This is the front of a spinning nozzle that clears sewers with water at 2,500 bar. It screws onto a rotating coupling: from the coupling's shoulder, forward, an M16 × 1.5 spigot reaches 18 mm and ends in a 60° nose with a 5 mm bore, which must seal before the shoulder touches. The head holds two bought M6 jet inserts, each with a conical tip that needs a seat 10 mm below its face, and their combined thrust of 270 N should also turn the head with about 0.4 Nm. A protective cap, 44 mm outside with a blind 30 mm bore 11.2 mm deep, covers 39 to 54 mm and is held by a radial set screw. Any leak at the nose must vent. Production is 40 a year.

The jets can drive the head themselves if they lean. Set 9 mm off the axis and slanted by 10°, they give 270 N × sin 10° × 9 mm = 0.42 Nm, and being opposite each other they balance sideways.

The body is turned from 420 stainless and hardened. A 5 mm bore in a 44 mm body sees about 257 MPa at 2,500 bar, and the crossing drillings raise that locally two or three times.

The central bore ends in one 2.5 mm cross drilling, 32 mm from the coupling's shoulder, which feeds both inserts; a cone plug closes its mouth. This needs only straight holes. The inserts bottom on the drill points of their tapped holes.

The head starts 0.5 mm ahead of the coupling's shoulder, so the nose seats first, and a 2 mm weep hole vents the thread. In front, a 29.8 mm spigot centres the cap and gives its set screw a place to bear.

Two spanner flats, 41 mm across, lie from 12 to 30 mm ahead of the coupling's shoulder, a quarter turn from the weep hole and the plug. No spanner could hold a head that is round all over. On the 8 mm mouth of the nose's seat, 2,500 bar can push with 12.6 kN; to outdo that, the joint must be tightened with over 30 Nm, and the jets' 0.42 Nm acts to unscrew it.

CAD program (CadQuery, mm):

```python
"""Jet head. z runs forward along its axis, and the coupling's shoulder is at z = 208."""

import math
import cadquery as cq

EDGE = 0.5
PITCH = {2: 0.4, 2.5: 0.45, 3: 0.5, 4: 0.7, 5: 0.8, 6: 1, 8: 1.25}
TAP_DRILL = {2: 1.6, 2.5: 2.05, 3: 2.5, 4: 3.3, 5: 4.2, 6: 5, 8: 6.8}
SEAT_CONE, DRILL_POINT, NOSE_OVER, SEAT_OVER = 60, 118, 1, 3  # metal cone seals of the jet water: a nose's tip and a seat's mouth are so much wider than the bore
ROTOR_BORE = 5
FEED_D = 2.5
COUPLING_S = (193, 208)
JET_HEAD_D = 44
JET_HEAD_AF, JET_FLATS_S = 41, (220, 238)  # spanner flats: the width across them, and where they start and end
JET_SEAM = 247
JET_HEAD_S = COUPLING_S[1] + 0.5  # the cone seats, and the shoulder stays free
SPIGOT_TIP = 226
INSERT_FACE, INSERT_SEAT, PLUG_SEAT = 17.7, 10, 8
JET_SPIGOT = (30, 258)
JET_FEED = 240
JET_RADIUS = 9
JET_SLANT = 10


def cone_l(small, large, angle=SEAT_CONE):
    return (large - small) / 2 / math.tan(math.radians(angle / 2))


SEAT_IN = cone_l(NOSE_OVER, SEAT_OVER)  # how far a nose enters its seat


def turned(points):
    """A round body about z, from the points (radius, z) of its half section."""
    return cq.Workplane("XZ").polyline(points).close().revolve(360, (0, 0, 0), (0, 1, 0))


def seated_port(d, seat, feed):
    """A tapped hole whose drill point is a seat, and the feed that runs on from it."""
    drill = TAP_DRILL[d]
    thread_end = 1.7 * PITCH[d] - seat
    return turned([
        (0, -feed - cone_l(0, FEED_D, DRILL_POINT)),
        (FEED_D / 2, -feed),
        (FEED_D / 2, -seat - cone_l(FEED_D, drill, DRILL_POINT)),
        (drill / 2, -seat),
        (drill / 2, thread_end),
        (d / 2, thread_end),
        (d / 2, 2),
        (0, 2),
    ])


HEAD_TAP = SPIGOT_TIP - 4.5
HEAD_FLOOR = SPIGOT_TIP - SEAT_IN

start, (spigot, face) = JET_HEAD_S, JET_SPIGOT
head_r, spigot_r = JET_HEAD_D / 2, (spigot - 0.2) / 2

body = turned([
    (0, start),
    (27 / 2, start),
    (head_r, start + 5.5),
    (head_r, JET_SEAM - EDGE),
    (head_r - EDGE, JET_SEAM),
    (spigot_r, JET_SEAM),
    (spigot_r, face - EDGE),
    (spigot_r - EDGE, face),
    (0, face),
])

# the stepped bore, with the seat for a cone nose in its floor
bore = turned([
    (0, start),
    (16 / 2, start),
    (16 / 2, HEAD_TAP),
    (14.5 / 2, HEAD_TAP),
    (14.5 / 2, HEAD_FLOOR),
    ((ROTOR_BORE + SEAT_OVER) / 2, HEAD_FLOOR),
    (ROTOR_BORE / 2, HEAD_FLOOR + cone_l(0, SEAT_OVER)),
    (ROTOR_BORE / 2, JET_FEED + 1),
    (0, JET_FEED + 1),
])

# one cross drilling feeds both inserts
plug_port = (
    seated_port(4, PLUG_SEAT, head_r + JET_RADIUS + 1)
    .rotate((0, 0, 0), (0, 1, 0), 90)
    .translate((head_r, 0, JET_FEED))
)
jet_port = (
    seated_port(6, INSERT_SEAT, INSERT_FACE + 1)
    .translate((0, 0, INSERT_FACE))
    .rotate((0, 0, 0), (1, 0, 0), JET_SLANT)
    .translate((JET_RADIUS, 0, JET_FEED))
)
weep = cq.Workplane("YZ", origin=(-head_r, 0, HEAD_TAP + 1)).circle(2 / 2).extrude(17)

# a quarter turn from the weep hole and the plug; the cone joint is tightened with over 30 Nm
flats = (
    cq.Workplane("XY", origin=(0, 0, JET_FLATS_S[0]))
    .pushPoints([(0, (JET_HEAD_AF + JET_HEAD_D) / 2), (0, -(JET_HEAD_AF + JET_HEAD_D) / 2)])
    .rect(JET_HEAD_D, JET_HEAD_D)
    .extrude(JET_FLATS_S[1] - JET_FLATS_S[0])
)

result = (
    body.cut(bore)
    .cut(plug_port)
    .cut(jet_port)
    .cut(jet_port.rotate((0, 0, 0), (0, 0, 1), 180))
    .cut(weep)
    .cut(flats)
)
```
